The last turning piece of a robot arm: tools bolt to its front, and the wrist's gear drives it from behind. Positions run rearward from the front face of the main bearing.

- Tool face at -12 mm, to ISO 9409-1-50-7-M6; payload 14 kg, peak torque 40 N m.
- Main bearing's inner ring: 60 mm bore, 8 mm wide.
- Gear ring: its face at 10.5 mm, with eight M3 threads on a 53 mm circle; its rim reaches forward to 9.5 mm and is centred on 60 mm.
- Motor shaft's bearing: 24 mm outside, 5 mm wide, ending at 10.5 mm, with a 2 mm spring in front of it.
- A 12 mm cable tube is fixed in the centre.
- The fixed drive housing is 88 mm across, and its front ring reaches -4.5 mm. Its M3 screws, with 5.5 mm heads on an 82 mm circle, are fitted from the front.
- The wrist's face lies at 34 mm. Its lip seal needs a running track from 93 to 98 mm across.
- Wiped with disinfectant. Yearly need: 100.

One turned piece serves as gear output, tool flange and cover, so no further joint lies between gear and tool. Nearly every surface is round, which suits turning; the holes are milled. 7075 gives the M6 tool threads strength, and they are 10 mm deep. Plating protects the surface against disinfectant.

Eight M3 screws hold the gear ring. At peak torque each carries 40 / (0.0265 x 8) = 189 N by friction. Their heads bear 9.5 mm below the tool face, clear of any tool.

A skirt 104 mm across reaches back to 33 mm and leaves a 1 mm gap to the wrist. Its rim runs from 91 to 104 mm across and gives the seal its track. Inside, it clears the housing by 1.5 mm. The web that carries the skirt is only 2 mm thick, which is enough because no tool load passes through it.

Eight 6.2 mm holes in that web let the drive's screws and key through. The skirt is plain outside, since nothing engages in it. Dimples of 8 mm near the bearing's front face would be pits 2.9 mm deep whose tips a wipe with disinfectant does not reach, and would leave 0.9 mm of wall; without them the skirt keeps its full 3.8 mm there.

CAD program (CadQuery, mm):

```python
"""Flange head. Output flange of A7, with the ISO 9409-1 face and a skirt round the gear housing."""

import math
import cadquery as cq

FLANGE_Z = 126
JOINT_GAP = 1
SLIP = 0.015  # off the radius of a pilot
BOND = 0.025  # off the radius of a bonded seat
LEAD = 0.4  # lead-in chamfer
PITCH = {3: 0.5, 6: 1}
CLEARANCE = {3: 3.4}
COUNTERBORE = {3: 6}
BALL_BEARINGS = {6801: (6, 10.5, 5), 6802: (7.5, 12, 5)}  # inner radius, outer radius, width
CLAMP_RING = 4.5
FLANGE_FACE = -7
TOOL_FACE = -12
HUB_END = 10.5
WAVE_ROOM = 2

# the small drive
BORE = 30  # of the crossed roller bearing
HOUSING = 44
MOUNT_CIRCLE = 41
SPLINE_THREAD, SPLINE_CIRCLE, SPLINE_COUNT = 3, 26.5, 8

A7_Z = FLANGE_Z + TOOL_FACE
WRIST_TOP = 80
ISO_CIRCLE, ISO_RECESS, ISO_SPIGOT, ISO_PIN, ISO_HEIGHT = 25, 15.75, 31.5, 6, 5
HEAD_RADII = (52, 48.5)
ACCESS_HOLE = 6.2


def half_section(corners):
    """Points through corners (radius, z); a third number chamfers that corner."""
    points = []
    for before, corner, after in zip([corners[-1], *corners], corners, [*corners[1:], corners[0]]):
        here = cq.Vector(corner[:2])
        if corner[2:]:
            points += [here + (cq.Vector(other[:2]) - here).normalized() * corner[2] for other in (before, after)]
        else:
            points.append(here)
    return points


def turned(*corners):
    """Revolves a half section about Z."""
    return cq.Workplane("XZ").polyline(half_section(corners)).close().revolve(360, (0, 0), (0, 1))


def tapped(thread, depth):
    """A blind thread, with its core hole two pitches deeper."""
    core, floor = (thread - PITCH[thread]) / 2, -depth - 2 * PITCH[thread]
    return turned((0, 0), (thread / 2, 0), (thread / 2, -depth), (core, -depth), (core, floor),
                  (0, floor - core * math.tan(math.radians(31)))).val()


def facing_down(z):
    """A workplane whose +z points out of the work, the way a screw's head does."""
    return cq.Workplane(cq.Plane(origin=(0, 0, z), xDir=(1, 0, 0), normal=(0, 0, -1)))


front, rim, ceiling = TOOL_FACE + ISO_HEIGHT, A7_Z - WRIST_TOP - JOINT_GAP, -CLAMP_RING - 0.5
tube = BALL_BEARINGS[6801][0]
_, outer, width = BALL_BEARINGS[6802]
floor = HUB_END - width - WAVE_ROOM

head = turned(
    (ISO_RECESS, front), (ISO_RECESS, TOOL_FACE, LEAD), (ISO_SPIGOT - SLIP, TOOL_FACE, LEAD), (ISO_SPIGOT - SLIP, front),
    (HEAD_RADII[1], front, 2.5), (HEAD_RADII[0] - 0.8, rim - 13), (HEAD_RADII[0], rim - 12), (HEAD_RADII[0], rim, LEAD),
    (HOUSING + 1.5, rim, LEAD), (HOUSING + 1.5, ceiling), (BORE + 3 - SLIP, ceiling),
    # inside the main bearing, from its shoulder round to the centre tube's seat
    (BORE + 3 - SLIP, 0), (BORE, 0), (BORE, HUB_END, LEAD), (outer + SLIP, HUB_END, LEAD), (outer + SLIP, floor),
    (tube + BOND, floor, LEAD), (tube + BOND, front),
)

# screws of the circular spline
head = (
    head.copyWorkplane(facing_down(TOOL_FACE))
    .polarArray(SPLINE_CIRCLE, 180 / SPLINE_COUNT, 360, SPLINE_COUNT)
    .cboreHole(CLEARANCE[SPLINE_THREAD], COUNTERBORE[SPLINE_THREAD], FLANGE_FACE + 4.5 - TOOL_FACE, HUB_END - TOOL_FACE)
)

# ISO circle: seven threads and a pin
thread = tapped(6, 10)
head = (
    head.copyWorkplane(facing_down(TOOL_FACE))
    .polarArray(ISO_CIRCLE, 45, 270, 7)
    .cutEach(lambda loc: thread.moved(loc), True)
)
head = (
    head.copyWorkplane(facing_down(TOOL_FACE))
    .pushPoints([(ISO_CIRCLE, 0)])
    .hole(ISO_PIN, HUB_END - TOOL_FACE)
)

# Ways through the flange head to the screws of the A7 drive.
head = (
    head.copyWorkplane(facing_down(front))
    .polarArray(MOUNT_CIRCLE, 0, 360, 8)
    .hole(ACCESS_HOLE, ceiling - front)
)

result = head
```
